This plate ties together the removable sample unit of a thermal cycler; 3,000 a year. Datum: top of the heat sink's base, at its centre; y rearward.

**Sink:** raised seat 136 x 112 mm; M3 holes at (±75.2, ±20); 4 mm clamp screws pass at (±75.2, ±42).
**Lid:** strike posts, M4, at (±47, -73) and hinge posts, M4, at x ±48.5 and ±59.5, y 64. Latched, each group pulls up with 135 N while the sink is pushed down.
**Runners below:** M3 at x ±93.5, y -57 and 53.
**Cover above:** 4.2 mm screws at x ±103, y -73 and 32; its rear wall, at y 138, ends at z 19.
**Circuit board:** standoffs at (±60, -79) and (±30, 81).
**Lid's cable:** tied down on top at (8, 99), through two holes 8 mm apart in y.
**Lock:** hooks at x ±110 to 112, with 4.5 mm slots, draw the unit 10.7 mm forward with 40 N. Locked, their lower ends centre on y 133, z -10. The bay's front wall, y -91.5 to -94, has 22 x 4 mm slots at x ±70, z -1.3 to 2.7, to hold the front down.

Spills and ethanol occur.

Lid forces, sink and lock all meet here, so one steel sheet carries them: 2.5 mm DC01, laser cut and bent, zinc plated and painted against spills.

A 138 x 114 mm opening passes the sink's seat with 1 mm all round. That leaves a 43 mm strip on each side. At the front sink screws the strike's pull gives 135 N x 53 mm = 7.2 N m. Over two strips of 39.6 mm, net of holes, that is 87 MPa, below DC01's yield of at least 140 MPa.

Two toes, 20 mm wide, enter the bay's wall slots during the last part of the stroke. They have 0.2 mm above them, so the front cannot lift; a 20° bevel, milled on top, leads them in.

At the rear, ears bent downward hold the lock pins at y 133, z -10, and run 1.5 mm inside the hooks. A flange between them rises to z 18, screening the middle of the gap below the cover's rear wall.

The part in build123d (millimetres):

```python
"""Module plate. The brief's datum lies at x 0, y 63, z 148 here."""

from functools import cache
from math import radians, tan
from build123d import *

ADD = Mode.ADD
CUT = Mode.SUBTRACT
SIDES, FAR = (1, -1), 320


def pairs(x, *ys):
    """Places on both sides of the middle plane."""
    return [(s * x, y) for y in ys for s in SIDES]


def slope(degrees):
    return tan(radians(degrees))


STEEL = 2
BAY_FRONT = -28
LOCK_PIVOT = (158, 120)
FORK_X = 112
LOCK_REACH = 38
LOCK_RISE = 18
LOCK_PIN = (LOCK_PIVOT[0] + LOCK_REACH, LOCK_PIVOT[1] + LOCK_RISE)
TOE_X, TOE_W, TOE_Y, TOE_LEAD = 70, 20, -35, (1, 20)  # toes of the module plate in the bay's front wall
AXIS_Y = 63
SINK_TOP = 148
FIN_PITCH = 4.7
PLATE_T = 2.5
PLATE_TOP = SINK_TOP + PLATE_T
SINK_SCREWS, CLAMP_SCREWS = pairs(16 * FIN_PITCH, -20, 20), pairs(16 * FIN_PITCH, -42, 42)
MODULE_SCREWS, COVER_SCREWS, MODULE_TIE = pairs(60, -16) + pairs(30, 144), pairs(103, -10, 95), (8, 162)
RUNNER_X, RUNNER_L, RUNNER_HOLES = 86, 178, [(7.5, -55), (7.5, 55)]
RUNNER_Y = BAY_FRONT + RUNNER_L / 2
STRIKE_POSTS = pairs(47, -10)
HINGE = (127, 203)
POST_X = 54
POST_HOLES = (-5.5, 5.5)


def outline(points):
    """A polygon; a third number rounds that corner."""
    with BuildSketch() as s:
        Polygon(*[p[:2] for p in points], align=None)
        for u, v, r in (p for p in points if len(p) == 3):
            fillet(s.vertices().sort_by_distance((u, v, 0))[0], r)
    return s.sketch


def across(axis, at):
    return {"X": Plane.YZ.offset(at), "Y": Plane.XZ.offset(-at), "Z": Plane.XY.offset(at)}[axis]


def prism(axis, start, end, shape, mode=ADD):
    """A sketch or list of corners, extruded along an axis."""
    face = across(axis, start) * (outline(shape) if isinstance(shape, list) else shape)
    return extrude(face, end - start, dir=getattr(Axis, axis).direction, mode=mode)


def pad(size, z0, z1, at=(0, 0), r=0, draft=0, mode=ADD, axis="Z"):
    """A rectangle with corner radius r, from z0 to z1, narrowing by its draft."""
    def ring(less):
        corner = (max(r - less, 0.3),) if r else ()
        return outline([(at[0] + i * (size[0] / 2 - less), at[1] + k * (size[1] / 2 - less), *corner)
                        for i, k in ((-1, -1), (1, -1), (1, 1), (-1, 1))])
    if not draft:
        return prism(axis, z0, z1, ring(0), mode)
    return loft([across(axis, z0) * ring(0), across(axis, z1) * ring(abs(z1 - z0) * slope(draft))], ruled=True, mode=mode)


def turned(profile, places=((0, 0),), mode=ADD, axis="Z"):
    """A profile of radii and heights, revolved at each place."""
    way = -1 if axis == "Y" else 1
    solid = revolve(Plane.XZ * outline([(r, way * z, *rest) for r, z, *rest in profile]), Axis.Z, mode=Mode.PRIVATE)
    add([across(axis, 0) * Pos(u, v) * solid for u, v in places], mode=mode)


def pins(d, z0, z1, places=((0, 0),), draft=0, mode=ADD, axis="Z"):
    turned([(0, z0), (d / 2, z0), (d / 2 - abs(z1 - z0) * slope(draft), z1), (0, z1)], places, mode, axis)


def holes(d, z0, z1, places=((0, 0),), draft=0, axis="Z"):
    pins(d, z0, z1, places, draft, CUT, axis)


def strip(axis, start, end, middle, t=STEEL, r=None):
    """Bent sheet along a middle line, with inside radius r."""
    ways, corners = [(Vector(b) - Vector(a)).normalized() for a, b in zip(middle, middle[1:])], []
    for s in SIDES:
        for point, a, b in list(zip(middle, ways[:1] + ways, ways + ways[-1:]))[::s]:
            u, v, _ = Vector(point) + (a + b).cross(Vector(0, 0, s * t / 2)) / (1 + a.dot(b))
            corners.append((u, v) if a is b else (u, v, (r or t) + t * (s * a.cross(b).Z > 0)))
    prism(axis, start, end, corners)


def both_sides():
    split(bisect_by=Plane.YZ)
    mirror(about=Plane.YZ)


def on_axis(places):
    return [(x, AXIS_Y + y) for x, y in places]


@cache
def ring(bore, outside, high):
    with BuildPart() as p:
        turned([(bore / 2, 0), (outside / 2, 0), (outside / 2, high), (bore / 2, high)])
    return p.part


bevelled = True

t, z = PLATE_T, SINK_TOP + PLATE_T / 2
ear = FORK_X - STEEL - 1.5 - t / 2
with BuildPart() as p:
    prism("Z", SINK_TOP, PLATE_TOP, [(0, -26), (112, -26, 3), (112, 122, 3), (101, 122), (101, 176), (0, 176)])
    pad((TOE_W, 20), SINK_TOP, PLATE_TOP, (TOE_X, TOE_Y + 10), 3)
    strip("Y", 164, 188, [(90, z), (ear, z), (ear, 144)], t)
    prism("X", ear - t / 2, ear + t / 2, [(164, 144), (164, 138), (180, 131), (LOCK_PIN[0] + 6, 131, 4), (LOCK_PIN[0] + 6, 144, 4)])
    strip("X", 0, 86, [(170, z), (190, z), (190, 166)], t)
    holes(4.2, 100, FAR, [LOCK_PIN], axis="X")
    holes(3.4, SINK_TOP, PLATE_TOP, [(RUNNER_X + x, RUNNER_Y + y) for x, y in RUNNER_HOLES] + on_axis(SINK_SCREWS))
    holes(4.5, SINK_TOP, PLATE_TOP, [(POST_X + x, HINGE[0]) for x in POST_HOLES] + COVER_SCREWS + STRIKE_POSTS + on_axis(CLAMP_SCREWS))
    holes(4.2, SINK_TOP, PLATE_TOP, MODULE_SCREWS)
    both_sides()
    pad((138, 114), SINK_TOP, PLATE_TOP, (0, AXIS_Y), 11, mode=CUT)
    holes(4.5, SINK_TOP, PLATE_TOP, [(MODULE_TIE[0], MODULE_TIE[1] + 4 * s) for s in SIDES])
    if bevelled:  # lead-in of the toes
        high, angle = TOE_LEAD
        prism("X", -FAR, FAR, [(TOE_Y, PLATE_TOP - high), (TOE_Y + high / slope(angle), PLATE_TOP), (TOE_Y, PLATE_TOP)], CUT)

result = p.part
```
